A copper comb joins the tops of six fuse holders and a surge protector, and it stays live at 550 V while people change fuses. Please design the cover that keeps fingers off it. 20,000 a year.

Datum: the rail's face at the holders' middle; x up, y forward.

The comb's bar is 111.8 mm long, 1.5 mm thick (x 44 to 45.5) and 9 mm deep (y 23 to 32). Seven pins leave its back edge and curve down into the holders with a 4.5 mm inside radius; their straight part lies at y 16.5 to 18. The holders' top faces are at x 42.5. A cable lug passes behind the comb and needs everything behind y 16.5.

The cover goes on before the comb is fitted, and must hold by itself without tools. It sits in a closed box, in air up to about 65 °C. The test finger is 12 mm thick.

The bar has the same section along its whole length, so the cover can be an extruded profile, sawn off and slid on from one end. Flame-retardant PC-ABS insulates the 550 V.

Between the bar and the holders there is only 1.5 mm. The walls are 1.3 mm thick at the front, which leaves 0.2 mm there.

Two walls enclose the bar. Their gap narrows from 1.5 mm at the front to 1 mm at its back edge, so the bar spreads each by about 0.24 mm and is gripped. The strain is 3 x 1.3 x 0.24 / (2 x 9²) = 0.6%, which the plastic should hold; its grip after long heat is to be tested.

The lower wall's outside slopes along with its inside, from x 42.7 at the front to 42.95 at its back edge. With a straight outside the wall would be 1.55 mm thick at that edge, and when the bar spreads it, it would run 0.05 mm into the holders. At about 1.3 mm throughout it stays about 0.2 mm clear.

The upper wall continues back and ends in a lip that fits the outside of the pins' bend. It stops at y 16.7, clear of the lug. The pins leave through the 4.5 mm gap below, which faces the holders.

At 120.2 mm the sleeve stands 4.2 mm past the bar at each end, where its opening is far too narrow for a finger.

The part in OpenSCAD (millimetres):

```openscad
// Comb sleeve.

$fn = 96;

PITCH = 17.8;
TAIL = 18;
COMB_PINS = 7;
COMB_AT = 44;
COMB_FRONT = 32;
COMB_T = 1.5;
COMB_R = 4.5;
SLEEVE_T = 1.3;
SLEEVE_END = 6.7;
SLEEVE_GRIP = 0.25;  // the sleeve's two springy walls are drawn into the bar that they grip

// Its lip lies in the pins' bend, so that the way behind the pins is free for the link's lug.
module sleeve_section() {
    back = TAIL - COMB_T + 0.2;
    top = COMB_AT + COMB_T;
    lip = COMB_AT - 0.3;
    grip = TAIL + COMB_R;
    polygon([
        [lip, back],
        [top + SLEEVE_T, back],
        [top + SLEEVE_T, COMB_FRONT + SLEEVE_T],
        [COMB_AT - SLEEVE_T, COMB_FRONT + SLEEVE_T],
        [COMB_AT - SLEEVE_T + SLEEVE_GRIP, grip],  // clears the holders when the bar spreads the wall
        [COMB_AT + SLEEVE_GRIP, grip],
        [COMB_AT, COMB_FRONT],
        [top, COMB_FRONT],
        [top - SLEEVE_GRIP, grip],
        [top - SLEEVE_GRIP, back + SLEEVE_T],
        [lip, back + SLEEVE_T]
    ]);
}

module sleeve() {
    translate([0, 0, -SLEEVE_END])
        linear_extrude(height = (COMB_PINS - 1) * PITCH + 2 * SLEEVE_END)
            sleeve_section();
}

sleeve();
```
